The button passes a finger's push through a housing wall to a switch on the circuit board behind it. Measure from the wall's inside face, on the button's axis, outward positive.
- Wall: 1.8 mm thick, hole 10.6 mm; the button should lie flush and not fall out.
- Board face at -6.2 mm.
- Switch: plunger 3.5 mm across, top at -1.9, travel 0.25 mm at 1.6 N; body and legs fit in a circle of 10.4 mm.
- Soft foam on the board, 3 mm thick with a 10.8 mm hole round the switch, holds the button out; squeeze it to 2.2 mm.
- A second button stands 16.5 mm away, so stay within 16 mm diameter.
- The switch must not be loaded at rest.
- Dry rooms, 100,000 a year.

Flush, captive and rattle-free is the task, and a round cap moulded in ABS does it in one piece. The head is 10.3 mm across, 0.15 mm clear of the hole all round, with a dish about 0.3 mm deep for the finger.

Behind the wall it widens to a flange of 14.2 mm, which cannot pass the 10.6 mm hole. From the flange a skirt with a 1 mm wall runs back to -4.0, where it squeezes the foam from 3 to 2.2 mm. Its inside, 12.4 mm, clears the switch's legs and lands on foam outside the 10.8 mm hole.

A central stem of 2.4 mm ends at -1.6. That leaves 0.3 mm to the plunger, so the foam's push never loads the switch. The full stroke is 0.3 + 0.25 = 0.55 mm.

The model, in CadQuery:

```python
"""Upper button."""

import math
import cadquery as cq

DEPTH = 50
WALL = 1.8
UPPER_D = 10.3
SKIRT_D, SKIRT_WALL, BUTTON_DISH, BUTTON_STEM, BUTTON_GAP = 14.4, 1, 0.35, 2.4, 0.3
BUTTON_PAD_GAP = 2.2
BOARD_Y = -17
SWITCH_H = 4.3
diameter = UPPER_D

head, skirt, gap = diameter / 2, SKIRT_D / 2, BOARD_Y + DEPTH / 2 - WALL
skirt_end, stem_end = BUTTON_PAD_GAP - gap, SWITCH_H + BUTTON_GAP - gap
dish_r = head ** 2 / (2 * BUTTON_DISH)
dish_angle = (head - 0.5) / dish_r


def dish(angle):
    """Point of the dished top, at an angle from its lowest point."""
    return dish_r * math.sin(angle), WALL - BUTTON_DISH + dish_r * (1 - math.cos(angle))


rim = dish(dish_angle)
cap = (
    cq.Workplane("XZ")
    .moveTo(*dish(0))
    .threePointArc(dish(dish_angle / 2), rim)
    .lineTo(head - 0.2, rim[1])
    .lineTo(head, WALL - 0.3)
    .lineTo(head, 0)
    .lineTo(skirt - 0.1, 0)
    .lineTo(skirt, skirt_end)
    .lineTo(skirt - SKIRT_WALL, skirt_end)
    .lineTo(skirt - SKIRT_WALL - 0.1, -SKIRT_WALL)
    .lineTo(head - 1.2, -SKIRT_WALL)
    .lineTo(head - 1.3, 0)
    .lineTo(BUTTON_STEM / 2 + 0.1, 0)
    .lineTo(BUTTON_STEM / 2, stem_end)
    .lineTo(0, stem_end)
    .close()
    .revolve(360, (0, 0, 0), (0, 1, 0))
)

result = cap
```
